This part carries 96 sample wells in a throwaway laboratory plate. Datum: centre of the base, z up.

1. Base outline 127.76 x 85.48 mm, within 0.25, corners R1.6 to 4.8.
2. Wells: 12 x 8 at 9 mm, centred. Each fills a hole from z 15.8 to 13.4, 6.4 mm at the top and widening 1° a side downwards. The lowest 0.4 mm is 7.2 mm wide, with four 1.2 mm round keys centred on its edge, on the diagonals. The wells are polypropylene, moulded into the finished frame; each has an 8.0 mm rim that lies on the deck, 0.3 mm high, and reaches down to z 0.8. 
3. A heating block, 115 x 73 mm, reaches z 10.8.
4. Handler fingers, two a side at ±27 mm, 3.2 mm wide, reach down to z 11; inner faces 121.2 and 79.0 mm apart.
5. Loads: 10 N down or 12 N up at any well; 15 N squeeze by 20 mm wide pads on the long sides at z 10. Lid at 105 °C.
6. Stacks on itself at 13.8 mm pitch or less, with under 0.3 mm play a side.
7. The front left corner must be recognisable.
8. 2,000,000 a year.

A lid at 105 °C calls for a plastic that stays stiff, so I take polycarbonate, injection moulded with a straight pull.

The wells fix the deck at 2.4 mm, 2.6 mm above the block. That thickness is needed only round the holes, so it covers 107 x 71 mm and slopes out to 1.2 mm, which saves material.

The skirt is about 1.2 mm thick and drafted 2°. The squeeze bends it from the deck: 15 N × 4.6 mm over a 20 mm strip gives 13 MPa, well below yield.

For stacking, a ledge inside the foot at z 3.3 rests on the deck below, so the pitch is 12.5 mm. Eight ribs continue down the foot as guides, with 0.15 mm of play a side.

The finger slots are 3.6 mm wide at the floor and open upwards, so the mould needs no slides. A 4.5 mm cut marks the front left corner, above the foot only, because the base outline must stay whole.

CAD program (CadQuery, mm):

```python
"""Frame."""

from math import radians, sqrt, tan
import cadquery as cq

LENGTH, WIDTH = 127.76, 85.48
CORNER_R = 1.6
FOOT_H = 4.5
FOOT_DRAFT = 1
FOOT_WALL = 1.4  # its inside goes round the deck of the plate below
SKIRT_L, SKIRT_W = 123.8, 81.6  # where the skirt leaves the foot
SKIRT_DRAFT = 2
DECK_TOP = 15.8
WALL = 1.2
CUT_CORNER = 4.5  # keys the plate at well H1
EDGE_R, DECK_EDGE_R = 0.5, 0.3
INSIDE_R, ROOT_R = 1.0, 0.3  # upright and level inside corners
LEDGE = FOOT_H - WALL  # rests on the deck of the plate below in a pack of empty plates
DECK_UNDER = DECK_TOP - WALL
DECK = 2.4  # round the wells: it carries a piercing tip at a middle well, and clears the top of a cycler block
FIELD_L, FIELD_W, FIELD_R, FIELD_SLOPE = 107, 71, 1.5, 20  # the thick field, which runs out to the wall's thickness
DIMPLE_D, DIMPLE_H = 2.4, 0.15  # sinks the mark of the frame's valve gate, in the middle of the deck
POCKET_DRAFT = 5  # on shoulders, keys and the dimple
SLOT_SPAN = 54
SLOT_W, SLOT_H, SLOT_DEPTH = 3.6, 5.3, 1.6
SLOT_DRAFT = 3
RIB_SPAN_X, RIB_SPAN_Y = 111, 27
RIB_W, PAD_W = 1.0, 3.6
RIB_DEPTH, PAD_DEPTH = 2.0, 1.0  # from the middle of the wall
RIB_DRAFT = 0.5
GUIDE_GAP, GUIDE_LEAD = 0.15, 0.2  # play a side, and lead-in
PITCH, COLUMNS, ROWS = 9, 12, 8
HOLE_D, HOLE_DRAFT = 6.4, 1  # at the top of the deck
SHOULDER_D, SHOULDER_H = 7.2, 0.4  # sunk in the deck's underside; it and the rim shrink onto the deck
KEYS, KEY_D = 4, 1.2  # on the shoulder's diagonals; they keep the shrunk well centred and from turning
WELL_PLACES = cq.Workplane(origin=(0, 0, DECK_TOP)).rarray(PITCH, PITCH, COLUMNS, ROWS)


def rounded_rectangle(length, width, radius):
    """A rectangle with rounded corners."""
    return cq.Sketch().rect(length, width).vertices().fillet(radius)


def skirt_outline(inset, radius):
    """The skirt's plan with its cut corner, inset from the outer face."""
    return (
        cq.Sketch()
        .rect(SKIRT_L - 2 * inset, SKIRT_W - 2 * inset)
        .vertices("<X and <Y")
        .chamfer(CUT_CORNER - (2 - sqrt(2)) * inset)
        .reset()
        .vertices()
        .fillet(radius)
    )


def on_walls(shape, span_x, span_y):
    """Copies of a shape whose +y points out of the skirt: two on each wall, a span apart, or one in its middle if the span is 0."""
    walls = ((0, SKIRT_W, span_x), (90, SKIRT_L, span_y), (180, SKIRT_W, span_x), (270, SKIRT_L, span_y))
    copies = cq.Workplane()
    for turn, across, span in walls:
        for along in {-span / 2, span / 2}:
            copies.add(shape.translate((along, across / 2, 0)).rotate((0, 0, 0), (0, 0, 1), turn))
    return copies


def upright_bar(y, z, size, angle):
    """A bar that widens upward from z."""
    width, depth, height = size
    widening = 2 * height * tan(radians(angle))
    return (
        cq.Workplane(origin=(0, y, z))
        .rect(width, depth)
        .workplane(offset=height)
        .rect(width + widening, depth + widening)
        .loft()
    )


def slot_wedges():
    """The room that the eight locating slots leave free."""
    return on_walls(upright_bar(0, DECK_TOP - SLOT_H, (SLOT_W, 2 * SLOT_DEPTH, SLOT_H), SLOT_DRAFT), SLOT_SPAN, SLOT_SPAN)


def stacking_guide():
    """A rib inside the foot, whose edge follows the drafted skirt of the plate below; y counts from the skirt's outline."""
    def edge(z):
        return GUIDE_GAP - (DECK_TOP - LEDGE + z - FOOT_H) * tan(radians(SKIRT_DRAFT)), z

    back = (WIDTH - SKIRT_W - FOOT_WALL) / 2
    return (
        cq.Workplane("YZ")
        .polyline([(back, 0), (back, LEDGE), edge(LEDGE), edge(GUIDE_LEAD), (edge(0)[0] + GUIDE_LEAD, 0)])
        .close()
        .extrude(RIB_W, both=True)
        .intersect(upright_bar(0, 0, (RIB_W, 4 * back, LEDGE), RIB_DRAFT))
    )


def well_lock():
    """What a well fills of the deck: its waist, and its shoulder with the keys. The origin lies on the well's axis, level with the top of the deck."""
    shoulder_r, key_r, narrowing = SHOULDER_D / 2, KEY_D / 2, SHOULDER_H * tan(radians(POCKET_DRAFT))
    shoulder_z = SHOULDER_H - DECK
    waist_r = HOLE_D / 2 - shoulder_z * tan(radians(HOLE_DRAFT))
    lock = (
        cq.Workplane("XZ")
        .polyline([
            (0, 0),
            (HOLE_D / 2, 0),
            (waist_r, shoulder_z),
            (shoulder_r - narrowing, shoulder_z),
            (shoulder_r, -DECK),
            (0, -DECK),
        ])
        .close()
        .revolve(360, (0, 0, 0), (0, 1, 0))
    )
    key = cq.Workplane(obj=cq.Solid.makeCone(key_r, key_r - narrowing, SHOULDER_H, cq.Vector(-shoulder_r, 0, -DECK)))
    for i in range(KEYS):
        lock = lock.union(key.rotate((0, 0, 0), (0, 0, 1), 45 + i * 360 / KEYS))
    return lock


# Foot
frame = (
    cq.Workplane()
    .placeSketch(rounded_rectangle(LENGTH, WIDTH, CORNER_R))
    .extrude(FOOT_H, taper=FOOT_DRAFT)
    .edges(">Z")
    .fillet(EDGE_R)
)

# Skirt and deck
skirt = (
    cq.Workplane(origin=(0, 0, FOOT_H))
    .placeSketch(skirt_outline(0, CORNER_R))
    .extrude(DECK_TOP - FOOT_H, taper=SKIRT_DRAFT)
)
skirt_root = cq.selectors.BoxSelector(
    (-SKIRT_L / 2 - 0.1, -SKIRT_W / 2 - 0.1, FOOT_H - 0.1),
    (SKIRT_L / 2 + 0.1, SKIRT_W / 2 + 0.1, FOOT_H + 0.1),
)
frame = frame.union(skirt).edges(skirt_root).fillet(ROOT_R)
frame = frame.edges(">Z").fillet(DECK_EDGE_R)

# Hollow from below, with the stacking ledge
foot_hollow = (
    cq.Workplane()
    .placeSketch(rounded_rectangle(LENGTH - 2 * FOOT_WALL, WIDTH - 2 * FOOT_WALL, INSIDE_R))
    .extrude(LEDGE, taper=FOOT_DRAFT)
    .edges(">Z")
    .fillet(ROOT_R)
)
skirt_hollow = (
    cq.Workplane(origin=(0, 0, LEDGE))
    .placeSketch(skirt_outline(WALL, INSIDE_R))
    .extrude(DECK_UNDER - LEDGE, taper=SKIRT_DRAFT)
    .edges(">Z")
    .fillet(ROOT_R)
)
frame = frame.cut(foot_hollow).cut(skirt_hollow)

# The deck's thick field
run_out = (DECK - WALL) * tan(radians(90 - FIELD_SLOPE))
field = (
    cq.Workplane(origin=(0, 0, DECK_TOP - DECK))
    .placeSketch(
        rounded_rectangle(FIELD_L, FIELD_W, FIELD_R),
        rounded_rectangle(FIELD_L + 2 * run_out, FIELD_W + 2 * run_out, FIELD_R + run_out).moved(
            cq.Location(cq.Vector(0, 0, DECK - WALL))
        ),
    )
    .loft()
)
frame = frame.union(field)

# Ribs and pads
for span_x, span_y, width, depth in ((RIB_SPAN_X, RIB_SPAN_Y, RIB_W, RIB_DEPTH), (0, 0, PAD_W, PAD_DEPTH)):
    bar = upright_bar(-(WALL + depth) / 2, LEDGE, (width, depth, DECK_UNDER - LEDGE), RIB_DRAFT)
    frame = frame.union(on_walls(bar, span_x, span_y))

# Stacking guides
frame = frame.union(on_walls(stacking_guide(), RIB_SPAN_X, RIB_SPAN_Y))

# Locating slots
frame = frame.cut(slot_wedges())

# The gate's dimple
dimple = cq.Solid.makeCone(
    DIMPLE_D / 2 - DIMPLE_H * tan(radians(POCKET_DRAFT)),
    DIMPLE_D / 2,
    DIMPLE_H,
    cq.Vector(0, 0, DECK_TOP - DIMPLE_H),
)
frame = frame.cut(cq.Workplane(obj=dimple))

# A keyed hole for each well
lock = well_lock().val()
frame = frame.cut(WELL_PLACES.eachpoint(lambda place: lock.moved(place)))

result = frame
```
